- Joins a drone motor's bell and propeller to its bearings. Heights are from the motor's mounting face.
- Two 696 bearings, 6 mm bore and 5 mm wide, start at 0.3 and 25.5 mm. A loose sleeve, 6.1 mm bore and 20.2 mm long, keeps their inner rings apart and carries the clamping force between them. A 0.5 mm shim lies on the upper one.
- The bell's cap has a 7 mm bore from 32.7 to 39 mm, for a permanent press fit.
- Propeller: 6 mm bore, 16 mm high, seated on the cap at 39 mm. Above it come a 2.5 mm washer and an M6 locknut up to 8 mm high.
- Lift of 75 N pulls the shaft upward. The cap, not the shaft, drives the propeller.
- For service the bell and shaft must lift out upward after one fastening is undone from below.
- Up to 9,000 rpm. 2,400 a year.

The service demand shapes the lower end. The journal is 5.992 mm, so it slides through both bearings, and an M3 thread in its foot takes a screw and washer that clamp the inner rings. The foot ends 0.5 mm inside the lower bearing, so the washer bears on the ring and not on the shaft. At 75 N the shaft's weakest section there sees under 4 MPa, and the M3 screw about 15.

A 10 mm collar sits on the shim at 31 mm and stops the cap at 32.7 mm. Above it a 7.03 mm seat presses into the cap. That seat ends 0.1 mm below the propeller's face, so the propeller rests on the cap alone.

The spigot is 5.97 mm through the hub. M6 thread starts at 53 mm, inside the hub's top, so the nut can always clamp, and runs to 68.5 mm, at least 3 mm past the nut.

I turn it from 42CrMo4, harden it and grind the seats, because bearing fit and runout both depend on them.

CAD program (CadQuery, mm):

```python
"""Motor shaft."""

import cadquery as cq

ROOF_Z = 32.7
SEAT_Z = 39
BEARING_BORE = 6
BEARING_W = 5
BEARING_Z = (0.3, 25.5)
JOURNAL_PLAY = 0.008
SHAFT_FOOT = BEARING_Z[0] + 0.5  # short of the lower bearing's face, so the washer bears on the ring
SHIM_T = 0.5
SHAFT_TOP, THREAD_Z, COLLAR_D, HUB_SEAT_D, SHAFT_PRESS, SHAFT_TAP_DEPTH = 68.5, 53, 10, 7, 0.03, 7
SHOULDER_Z = SEAT_Z - 0.1  # the cap's seat on the shaft ends just under the propeller
PROP_BORE, PROP_PLAY = 6, 0.03  # standard 6 mm propeller seat with an M6 thread
EDGE = 0.3  # lead-in chamfers


foot, collar = SHAFT_FOOT, BEARING_Z[1] + BEARING_W + SHIM_T
journal, seat, stud = (BEARING_BORE - JOURNAL_PLAY) / 2, (HUB_SEAT_D + SHAFT_PRESS) / 2, (PROP_BORE - PROP_PLAY) / 2
shaft = (
    cq.Workplane("XZ")
    .polyline([(0, foot), (journal - EDGE, foot), (journal, foot + EDGE), (journal, collar), (COLLAR_D / 2, collar), (COLLAR_D / 2, ROOF_Z), (seat, ROOF_Z),
               (seat, SHOULDER_Z - seat + stud), (stud, SHOULDER_Z), (stud, THREAD_Z), (PROP_BORE / 2, THREAD_Z), (PROP_BORE / 2, SHAFT_TOP - 0.6),
               (PROP_BORE / 2 - 0.6, SHAFT_TOP), (0, SHAFT_TOP)])
    .close()
    .revolve(360, (0, 0, 0), (0, 1, 0))
)
bottom = cq.Workplane("XY", origin=(0, 0, foot))
shaft = (
    shaft
    .cut(bottom.circle(1.5).extrude(SHAFT_TAP_DEPTH))
    .cut(bottom.circle(1.25).extrude(SHAFT_TAP_DEPTH + 2))
)

result = shaft
```
